Design the turning body between a robot arm's first axis and its shoulder. Origin: first axis at the arm's mounting face; x forward, z up; sizes in mm.

- Below: a table, Ø268, top of rim z = 191. Pilot Ø216 up to z = 194, twelve M5 on Ø253, one Ø5 dowel at 105°.
- On the table stands a motor, Ø72, up to z = 302. Behind it, at x = −45, is a connector block that technicians must reach from above.
- Shoulder axis: along y through x = 105, z = 344.
- Shoulder motor: Ø72 flange seated at y = −46, eight M4 on Ø62, two Ø5 dowels on Ø64; body up to Ø54, reaching inward to y = 48 with its brake and encoder. Seal 70 × 78 × 5 at y = −94.
- Opposite: bearing Ø65 × 7 and a retainer seated at y = 86, six M3 and four Ø4 dowels on Ø73. The arm's cables run from the connector block out through this bearing.
- Two M10 screw plugs with Ø20 flanges, seated at y = −82.5, at x = −17, z = 291.5 and 262.5.
- Side links swing outside y = ±95.
- Peak shoulder torque 210 N m. The 30 kg arm is hoisted from here.
- 400 a year; oil mist.

A closed shell is stiff for its weight and keeps oil mist off the motor and plugs. I cast it in A356 in sand, with 6 mm walls and 1.1° draft. One core forms the inside.

The shoulder motor and bearing sit in a cross barrel, Ø80 outside, carried forward on a hollow neck. A rib from y = −46 to −32 takes the motor's screws. Its two dowels can carry the peak torque alone: 210 / 0.064 = 3,280 N each, or 66 MPa on the 10 mm that each reaches into its hole.

Above its round foot the body is 170 wide, so the links pass its flanks with 10 mm each side. The barrel comes closer: the collar round its seal ends at y = −94, 1 mm from the link. The ring joint spreads the shoulder moment well: 4 × 210 / (12 × 0.253) = 277 N on the worst M5.

Between two raised cheeks the roof is lower and sloped, with a 68 × 62 hatch over the connector block. Each cheek has an M8 thread, 13 deep, for an eyebolt, which puts the lifting points at the top. These threads open into the shell, so an M8 × 10 set screw must close each one once the eyebolts are out.

The model, in build123d:

```python
"""Turret."""

import math
from dataclasses import dataclass
from functools import cache
from build123d import *

SHOULDER_X, SHOULDER_Z = 105, 344
DRAFT = 1.1
LEAN = math.tan(math.radians(DRAFT))
WALL = 6  # of the castings
LEAD = 0.5  # lead-in chamfer
SNUG = 0.01
TIGHT = 0.02
EASY = 0.01
PITCH = {2.5: 0.45, 3: 0.5, 4: 0.7, 5: 0.8, 6: 1, 8: 1.25, 10: 1.5, 12: 1}
CLEARANCE = {2.5: 2.9, 3: 3.4, 4: 4.5, 5: 5.5, 6: 6.6, 8: 9, 10: 11}
COUNTERBORE = {2.5: 5, 3: 6.2, 4: 8, 5: 10}
BEARINGS = {"686": (6, 13, 5), "688": (8, 16, 5), "6900": (10, 22, 6), "6803": (17, 26, 5),
            "6807": (35, 47, 7), "6810": (50, 65, 7)}  # bore, outside, width
SEAT = {number: outside - SNUG for number, (_, outside, _) in BEARINGS.items()}
DRUM_TOP = 183
RING_R, RING_SPLIT, RING_TOP, RING_PCD = 134, 191, 195, 253
TABLE_PILOT_R = 108
TURRET_HALF, TURRET_CORNER, TURRET_EDGE = 85, 20, 12
TURRET_SIDE = [(-87, RING_TOP), (82, RING_TOP), (77, 290), (54, 387), (-84, 337)]
TURRET_ROOM = [(-81, RING_TOP), (76, RING_TOP), (71, 289), (50, 379), (-78, 333)]
DOME_R, DOME_Z = 133, 131
VALLEY_W, VALLEY_AT, VALLEY_SLOPE, VALLEY_FRONT = 88, (-30, 0, 338), 20, 360  # between the two cheeks
HATCH = (68, 62)
HATCH_COVER = (88, 78)
HATCH_PITCH = (74, 62)
NECK_HALF, NECK_SIDE = 68, [(70, 282), (122, 308), (100, VALLEY_FRONT), (40, VALLEY_FRONT), (40, 282)]
NECK_ROOM = [(60, 284), (112, 312), (95, 353), (40, 353), (40, 284)]
PORTS = [(-17, 291.5), (-17, 262.5)]
EYE_AT, EYE_DEPTH = (25, 63), 13  # a thread for an eyebolt in each cheek
BARREL_R, BARREL_END, COLLAR_R, COLLAR_END = 40, 86, 45.5, 94
DRIVE_FACE, BARREL_RIB, IDLE_RIB = 60, 32, 70  # from the middle plane
MOTOR_TURNS = {"J2": 200, "J3": 135}
RETAINER_PCD = 73
LUG_TURNS = {"J2": 180, "J3": 300}
FLANGE_R = 36
FLANGE_T = 10
CAN_FLANGE_T = 4
MOTOR_PCD = 62
CAN_D = 54
MOTOR_PIN_PCD = 64


def polar(r, angle):
    return r * math.cos(math.radians(angle)), r * math.sin(math.radians(angle))


def level(z, out=1):
    """The plane at height z, looking up or down."""
    return Plane((0, 0, z), (1, 0, 0), (0, 0, out))


def flank(y, x=0, z=0):
    """The plane at y, looking away from the middle."""
    return Plane((x, y, z), (1, 0, 0), (0, math.copysign(1, y), 0))


def spots(plane, points):
    return [plane.location * Pos(*point) for point in points]


def ring(plane, pcd, count, start=0):
    return spots(plane, [polar(pcd / 2, start + 360 * k / count) for k in range(count)])


def corners(plane, pitch):
    return spots(plane, [(sx * pitch[0] / 2, sy * pitch[1] / 2) for sx, sy in ((-1, -1), (1, -1), (1, 1), (-1, 1))])


def chamfered(profile):
    """The corners of a profile; a third number chamfers its corner."""
    points = []
    for before, here, after in zip([profile[-1], *profile], profile, [*profile[1:], profile[0]]):
        if len(here) == 2:
            points.append(here)
            continue
        for other in (before, after):
            share = here[2] / math.dist(here[:2], other[:2])
            points.append((here[0] + share * (other[0] - here[0]), here[1] + share * (other[1] - here[1])))
    return points


def half_section(profile):
    """A turned piece's section from its (radius, z) corners."""
    return Face(Wire.make_polygon([(r, 0, z) for r, z in chamfered(profile)]))


@dataclass
class Holes:
    """Like holes; each place lies at a mouth with its z out of the metal."""
    places: list
    d: float
    depth: float
    thread: float = 0  # the size of the tap
    thread_depth: float = 0
    seat_d: float = 0  # counterbore
    seat: float = 0
    countersunk: bool = False
    reamed: bool = False
    through: bool = True

    def heads(self, frame=Location()):
        return [frame * place * Pos(0, 0, -self.seat) for place in self.places]


def tapped(places, m, depth, through=False):
    return Holes(places, {8: 6.8}.get(m, m - PITCH[m]), depth if through else depth + 3 * PITCH[m], m, depth, through=through)


def clear(places, m, depth, seat=0, countersunk=False):
    return Holes(places, CLEARANCE[m], depth, seat_d=2.24 * m if countersunk else COUNTERBORE.get(m, 0) * bool(seat),
                 seat=seat, countersunk=countersunk)


def pinned(places, d, depth, fast=False, through=False):
    """Holes for dowels, which are fast in one piece and slide in the other."""
    return Holes(places, d - TIGHT if fast else d + EASY, depth, reamed=True, through=through)


def drill(*sets):
    for holes in sets:
        steps = [(holes.seat_d, holes.seat)] * bool(holes.seat) + [(holes.thread, holes.thread_depth)] * bool(holes.thread)
        steps += [(holes.d, holes.depth)] * (holes.depth > holes.thread_depth)
        section, top = [(0, 0)], 0
        for d, depth in steps:
            section, top = section + [(d / 2, -top), (d / 2, -depth)], depth
        if holes.countersunk:
            section[1:2] = [(holes.seat_d / 2, 0), (holes.d / 2, (holes.d - holes.seat_d) / 2)]
        with Locations(*holes.places):
            add(Solid.revolve(half_section([*section, (0, -top)]), 360, Axis.Z), mode=Mode.SUBTRACT)


@dataclass
class Bore:
    """A stepped bore below a plane: (diameter, depth) for each step. The diameters in fits are finely bored, with a lead-in."""
    mouth: Plane
    steps: list
    fits: tuple = ()


def bore(*bores):
    for hole in bores:
        section, top = [(0, 0)], 0
        for d, depth in hole.steps:
            section += [(d / 2 + LEAD, -top), (d / 2, -top - LEAD)] if d in hole.fits else [(d / 2, -top)]
            section, top = section + [(d / 2, -depth)], depth
        with Locations(hole.mouth.location):
            add(Solid.revolve(half_section([*section, (0, -top)]), 360, Axis.Z), mode=Mode.SUBTRACT)


def slab(side, half, pivot=(0, 0), lean=(0, LEAN)):
    """A side outline, half to each side of the middle plane at the pivot; its flanks lean in along x and z for draft."""
    with BuildPart() as block:
        with BuildSketch(Plane.XZ):
            Polygon(*side, align=None)
        extrude(amount=half + 20, both=True)
        for s in (-1, 1):
            split(bisect_by=Plane((pivot[0], s * half, pivot[1]), z_dir=(lean[0], s, lean[1])), keep=Keep.BOTTOM)
    return block.part


def rod(plane, r, z0, z1):
    """A round bar along the normal of a plane."""
    return Solid.make_cylinder(r, z1 - z0, plane.offset(z0))


TABLE_PIN = pinned(ring(level(RING_SPLIT), RING_PCD, 1, 105), 5, RING_SPLIT - DRUM_TOP - 1, True, True)  # clocks the turret
MOTOR_SHOULDER = DRIVE_FACE - FLANGE_T - CAN_FLANGE_T
DUST_SEAL_D = 78
DUST_SEAL_W = 5
MOTOR_PIN_ANGLE, RETAINER_PIN_SPOTS = 135, [polar(RETAINER_PCD / 2, a) for a in (60, 120, 240, 300)]


def barrel_cuts(joint, x, z):
    """The bores, threads and dowel holes of a barrel whose axis passes through x, z: drive end, then cable end."""
    seat = flank(-MOTOR_SHOULDER, x, z).rotated((0, -MOTOR_TURNS[joint], 0))
    end = flank(BARREL_END, x, z).rotated((0, LUG_TURNS[joint], 0))
    return (Bore(flank(-COLLAR_END, x, z), [(DUST_SEAL_D, DUST_SEAL_W), (2 * FLANGE_R, COLLAR_END - MOTOR_SHOULDER),
                                            (CAN_D + 1, COLLAR_END - BARREL_RIB)], (DUST_SEAL_D, 2 * FLANGE_R)),
            tapped(ring(seat, MOTOR_PCD, 8, 22.5), 4, MOTOR_SHOULDER - BARREL_RIB, True), pinned(ring(seat, MOTOR_PIN_PCD, 2, MOTOR_PIN_ANGLE), 5, 10.5, True),
            Bore(flank(BARREL_END, x, z), [(SEAT["6810"], 8), (60, BARREL_END - IDLE_RIB)], (SEAT["6810"],)),
            tapped(ring(end, RETAINER_PCD, 6, 30), 3, 6.5), pinned(spots(end, RETAINER_PIN_SPOTS), 4, 6.5, True))


def lead_notch(joint, x, z):
    """Lets a motor's leads through the barrel's rib, laid flat along its can"""
    u, v = polar(CAN_D / 2 + 1, MOTOR_TURNS[joint])
    return rod(Plane.XZ.shift_origin((x + u, 0, z + v)), 5.5, BARREL_RIB - 8, MOTOR_SHOULDER + 3)


def barrel_skin(x, z):
    axis = Plane.XZ.shift_origin((x, 0, z))
    return [rod(axis, BARREL_R, -BARREL_END, BARREL_END), rod(axis, COLLAR_R, BARREL_END, COLLAR_END)]


def barrel_room(x, z):
    return rod(Plane.XZ.shift_origin((x, 0, z)), BARREL_R - WALL, -IDLE_RIB, BARREL_RIB)


VALLEY = Plane(Pos(VALLEY_AT) * Rot(0, -VALLEY_SLOPE, 0))
HATCH_SEAT = VALLEY.offset(-1)
J2_BORE, J2_TAPS, J2_PINS, J2_IDLE_BORE, J2_IDLE_TAPS, J2_IDLE_PINS = barrel_cuts("J2", SHOULDER_X, SHOULDER_Z)
TURRET_PILOT = Bore(level(RING_SPLIT, -1), [(2 * TABLE_PILOT_R, 5)], (2 * TABLE_PILOT_R,))
RING_HOLES = clear(ring(level(RING_TOP), RING_PCD, 12), 5, RING_TOP - RING_SPLIT)
RING_PIN = pinned([place * Pos(0, 0, RING_TOP - RING_SPLIT) for place in TABLE_PIN.places], 5, RING_TOP - RING_SPLIT, through=True)
HATCH_TAPS = tapped(corners(HATCH_SEAT, HATCH_PITCH), 4, 7, True)
PORT_FACE = TURRET_HALF - 2.5
PORT_SEATS = [Bore(flank(-TURRET_HALF, x, z), [(21, TURRET_HALF - PORT_FACE)]) for x, z in PORTS]
PORT_TAPS = tapped(spots(flank(-PORT_FACE), PORTS), 10, 7, True)
(CHEEK_X1, CHEEK_Z1), (CHEEK_X0, CHEEK_Z0) = TURRET_SIDE[-2:]
CHEEK_RISE = (CHEEK_Z1 - CHEEK_Z0) / (CHEEK_X1 - CHEEK_X0)
CHEEK_TOP = Plane((EYE_AT[0], 0, CHEEK_Z0 + CHEEK_RISE * (EYE_AT[0] - CHEEK_X0)), (1, 0, CHEEK_RISE), (-CHEEK_RISE, 0, 1))
EYE_TAPS = tapped(spots(CHEEK_TOP, [(0, s * EYE_AT[1]) for s in (-1, 1)]), 8, EYE_DEPTH, True)


def valley(grow, depth):
    """The space between the cheeks, grown sideways and deepened."""
    rise, (x, _, z) = math.tan(math.radians(VALLEY_SLOPE)), VALLEY_AT
    floor = [(-120, z - depth + rise * (-120 - x)), (x + (VALLEY_FRONT - z) / rise, VALLEY_FRONT - depth), (120, VALLEY_FRONT - depth)]
    space = slab([*floor, (120, 420), (-120, 420)], VALLEY_W / 2 + grow, (0, z), (0, -2 * LEAN))
    return space.fillet(3, [e for e in space.edges() if e.center().Z < VALLEY_FRONT + 1 and abs(e.center().Y) > 10 and abs(e.center().X) < 119])


def turret_block(side, half, corner, edge):
    block = slab(side, half, (0, RING_TOP))
    top = max(block.faces(), key=lambda f: f.normal_at().Z)
    block = block.fillet(corner, [e for e in block.edges() if e not in top.edges() and abs(e.center().Y) > 10 and e.center().Z > RING_TOP + 1])
    return block.fillet(edge, max(block.faces(), key=lambda f: f.normal_at().Z).edges())


def dome(radius, z0):
    with BuildPart() as cap:
        with Locations((0, 0, DOME_Z)):
            Sphere(radius, rotation=(0, 0, 45))
        split(bisect_by=level(z0), keep=Keep.TOP)
    return cap.part


@cache
def turret_skin():
    with BuildPart() as skin:
        add(turret_block(TURRET_SIDE, TURRET_HALF, TURRET_CORNER, TURRET_EDGE))
        add(valley(0, 0), mode=Mode.SUBTRACT)
        revolve(half_section([(0, RING_SPLIT), (RING_R, RING_SPLIT), (RING_R - 0.1, RING_TOP, 1.5), (0, RING_TOP)]), Axis.Z)
        add(dome(DOME_R, RING_TOP))
        add(slab(NECK_SIDE, NECK_HALF, (0, SHOULDER_Z)))
        add(barrel_skin(SHOULDER_X, SHOULDER_Z))
    return skin.part


@cache
def turret_room():
    with BuildPart() as room:
        add(turret_block(TURRET_ROOM, TURRET_HALF - WALL, TURRET_CORNER - WALL, TURRET_EDGE - WALL))
        add([valley(WALL, 8), *(rod(Plane(eye), 9, -EYE_DEPTH, 0) for eye in EYE_TAPS.places)], mode=Mode.SUBTRACT)
        add(dome(DOME_R - WALL, RING_TOP + 1))
        add(rod(Plane.XY, TABLE_PILOT_R - 2, RING_SPLIT, RING_TOP + 1))
        with BuildSketch(Plane.XZ.offset(BARREL_RIB - 2)):
            Polygon(*NECK_ROOM, align=None)
        extrude(amount=BARREL_RIB - 2 + NECK_HALF - WALL, dir=(0, 1, 0))
        add([barrel_room(SHOULDER_X, SHOULDER_Z), lead_notch("J2", SHOULDER_X, SHOULDER_Z)])
        with BuildSketch(VALLEY):
            RectangleRounded(*HATCH, 14)
        extrude(amount=-12)
    return room.part


def hatch_seat():
    with BuildSketch() as seat:
        RectangleRounded(HATCH_COVER[0] + 2, HATCH_COVER[1] + 2, 7)
    return seat.sketch


with BuildPart() as turret:
    add(turret_skin())
    add(turret_room(), mode=Mode.SUBTRACT)
    extrude(HATCH_SEAT * hatch_seat(), 2, mode=Mode.SUBTRACT)
    bore(TURRET_PILOT, J2_BORE, J2_IDLE_BORE, *PORT_SEATS)
    drill(RING_HOLES, RING_PIN, J2_TAPS, J2_PINS, J2_IDLE_TAPS, J2_IDLE_PINS, HATCH_TAPS, PORT_TAPS, EYE_TAPS)

result = turret.part
```
